One end of an operator's console needs a wall that also holds the safety reset button, out of line with the start button so that it isn't pressed by habit. The wall fits inside a folded steel shell, 1.5 mm thick with 3 mm inside bend radii. From the post's axis and the console's underside, the shell's outer line runs up the front at 70 mm to a height of 69, rises at 10° to 8 mm before the axis, leans back 10° to a height of 238, and runs level to 70 mm behind. There it turns down to 212. A flat cover closes the back at 70 mm. A 4.8 mm steel floor ends against the wall's inner face. The button is a 22 mm type with a 30 × 38 mm contact block. Sixty a year.

The wall has to match the shell's inside closely, since the seam is welded and ground flush. Laser cutting follows that contour at no extra cost. I use DC01 of 1.52 mm, the shell's own thickness, so both melt evenly, and the wall is powder-coated with the console.

The outline lies 1.52 mm inside the shell's outer line. Its corners are rounded to suit the bends: 3 mm at the outward ones and 4.52 mm at the inward one between ledge and screen face, where the sheet's thickness adds to the radius. Below the shell's rear lip the wall reaches 1.52 mm further back, up to 211.5 mm, and so meets the cover.

The button's 22.3 mm hole is 42 mm behind the axis and 65 mm up. There the contact block stays clear of the cover, and the hand has to go round the side to reach it.

The model, in FreeCAD:

```python
"""Console reset side."""

import math
import FreeCAD as App
import Part
from FreeCAD import Vector

SHEET = 1.52
CONSOLE_H = 238
CONSOLE_R = 3
LEDGE_Z = 69
LEDGE_BACK = -8
LEDGE_SLOPE = 10
SCREEN_LEAN = 10
CONSOLE_D = 140
CONSOLE_LIP = 26
OPERATOR_HOLE = 22.3
RESET_AT = (42, 65)  # the safety circuit's reset button, in the left wall


def console_line(inset):
    """Front, ledge, screen face and top in side view, inset from the outside."""
    knee = LEDGE_Z + (LEDGE_BACK + CONSOLE_D / 2) * math.tan(math.radians(LEDGE_SLOPE))
    brow = LEDGE_BACK + (CONSOLE_H - knee) * math.tan(math.radians(SCREEN_LEAN))
    corners = [(-CONSOLE_D / 2, 0), (-CONSOLE_D / 2, LEDGE_Z), (LEDGE_BACK, knee), (brow, CONSOLE_H), (CONSOLE_D / 2, CONSOLE_H)]
    halves = [math.radians(slope) / 2 for slope in (90, 90, LEDGE_SLOPE, 90 - SCREEN_LEAN, 0, -90)]
    return [(y + inset * math.sin(a + b) / math.cos(a - b), z - inset * math.cos(a + b) / math.cos(a - b)) for (y, z), a, b in zip(corners, halves, halves[1:])]


def make_console_side():
    line = console_line(SHEET)
    points = [Vector(x, y, 0) for x, y in reversed([*line, (line[-1][0], 0)])]
    outline = Part.Face(Part.makePolygon(points + points[:1]))
    side = outline.extrude(Vector(0, 0, SHEET))
    for corner, radius in zip(line[1:], (CONSOLE_R, CONSOLE_R + SHEET, CONSOLE_R, CONSOLE_R)):
        middle = Vector(*corner, SHEET / 2)
        edge = min(side.Edges, key=lambda e: e.CenterOfMass.distanceToPoint(middle))
        side = side.makeFillet(radius, [edge])
    # reaches the back cover below the shell's lip
    back = Part.makeBox(SHEET, CONSOLE_H - CONSOLE_LIP - 0.5, SHEET, Vector(line[-1][0], 0, 0))
    return side.fuse(back).removeSplitter()


side = make_console_side()
hole = Part.makeCylinder(OPERATOR_HOLE / 2, SHEET + 2, Vector(*RESET_AT, -1))

result = side.cut(hole)
Part.show(result)
```
